- Job: the opening half of a clamp that holds a front derailleur on a bicycle's 32 mm seat tube.
- Datum: tube axis at the clamp's mid-height; x forward, y inboard.
- Hinge: a vertical 5 mm pin at x 14.2, y −17, held in the fixed half's two cheeks. They are rounded to 6 mm radius, with a 7 mm slot between them at mid-height.
- Must swing open far enough to pass the tube.
- Closing: an M5 × 25 bolt along x at y 20, at mid-height, with a 10 mm washer 1 mm thick. It threads into the fixed half, whose split face is at x −6.5, and needs 7 mm of thread there.
- The split must stay open when tight.
- Load: 5 kN from the bolt, about the same at the hinge.
- The fixed half is 14 mm high. Outdoors, wet and salty.
- 30,000 a year.

At 5 kN on a thin ring, forged 6061-T6 gives the strength at low mass. It is milled where it touches something, then anodised.

The wall is 3.4 mm at mid-height. The tongue is 6.6 mm thick, which leaves 0.4 mm in the slot. With a 6 mm radius round a 5.1 mm hole, its net section is 6.9 × 6.6 mm and carries 110 MPa. The shoulders above and below the tongue are cut as arcs that clear the fixed cheeks by 0.5 mm, so the half swings open.

The split face stands at x −4.5, leaving a 2 mm gap, so the bolt squeezes the tube and not the lugs. The bolt's seat is spot-faced at x 10.5. With the washer, that puts 7 mm of the 25 mm bolt into the other half. The bolt hole is 5.5 mm.

CAD program (CadQuery, mm):

```python
"""Band."""

from math import acos, atan2, cos, hypot, radians, sin
import cadquery as cq


def polar(length, angle):
    return cq.Vector(length * cos(radians(angle)), length * sin(radians(angle)))


DRAFT, STOCK = 3, 1.1  # of the forgings, and on their milled faces
TUBE_D = 32
BAND_H = 14
BAND_R = 19.4
BAND_EDGE = 1.5
FORGED_BORE_R = 14.6
SPLIT_X, SPLIT_GAP = -5.5, 2
SWINGING_FACE = SPLIT_X + SPLIT_GAP / 2
HINGE = cq.Vector(14.2, -17)
KNUCKLE_R = 6
HINGE_D = 5
HINGE_WAY = 40
HINGE_PLAY = 0.1
FORK_W, TONGUE_W, SAW_D, SAW_OFF = 7, 6.6, 30, 8.5  # slot and shoulders end in arcs of SAW_D, SAW_OFF from the hinge
TONGUE_SAW = HINGE - polar(SAW_OFF, HINGE_WAY)
CLAMP_Y = 20
CLAMP_HOLE = 5.5
LUG_TOP = 24.6
CLAMP_SEAT = 10.5
CLAMP_SPOT = 10.5
SWINGING_HALF = [((HINGE.x, HINGE.y), KNUCKLE_R), ((0, 0), BAND_R), ((CLAMP_SEAT + STOCK - 2, LUG_TOP - 1), 2), ((SWINGING_FACE - STOCK + 2, LUG_TOP - 2), 2),
                 ((SWINGING_FACE - STOCK + 2, 16.5), 2), ((0, 0), -FORGED_BORE_R)]


def belt(*circles):
    """The outline of a belt that runs anticlockwise round circles (centre, radius); a negative radius is a hollow."""
    runs = []
    for ((ax, ay), ra), ((bx, by), rb) in zip(circles, circles[1:] + circles[:1]):
        dx, dy = bx - ax, by - ay
        out = atan2(dy, dx) - acos((ra - rb) / hypot(dx, dy))
        runs.append(((ax + ra * cos(out), ay + ra * sin(out)), (bx + rb * cos(out), by + rb * sin(out))))

    outline = cq.Workplane("XY").moveTo(*runs[0][0])
    for (_, end), (following, _) in zip(runs, runs[1:] + runs[:1]):
        outline = outline.lineTo(*end).tangentArcPoint(following, relative=False)
    return outline.close()


# forging, drafted both ways from its parting plane, with rounded edges
band = (
    belt(*SWINGING_HALF)
    .extrude(BAND_H / 2, taper=DRAFT)
    .faces(">Z").edges().fillet(BAND_EDGE)
    .mirror("XY", union=True)
)

# seat for a 32 mm tube
band = band.cut(cq.Workplane("XY").circle(TUBE_D / 2).extrude(BAND_H, both=True))

# face of the split
band = band.cut(
    cq.Workplane("XY", origin=(SWINGING_FACE - 5, 0, 0))
    .box(5, 40, 2 * BAND_H, centered=(False, False, True))
)

# shoulders of the tongue
for side in (1, -1):
    band = band.cut(
        cq.Workplane("XY", origin=(TONGUE_SAW.x, TONGUE_SAW.y, side * (TONGUE_W + FORK_W) / 2))
        .cylinder(FORK_W, SAW_D / 2)
    )

# hinge hole
band = band.cut(
    cq.Workplane("XY", origin=(HINGE.x, HINGE.y, 0))
    .circle((HINGE_D + HINGE_PLAY) / 2)
    .extrude(BAND_H, both=True)
)

# clamp seat and hole
clamp = cq.Workplane("YZ", origin=(CLAMP_SEAT, CLAMP_Y, 0))
band = band.cut(clamp.circle(CLAMP_SPOT / 2).extrude(BAND_R))
band = band.cut(clamp.circle(CLAMP_HOLE / 2).extrude(2 * BAND_R, both=True))

result = band
```
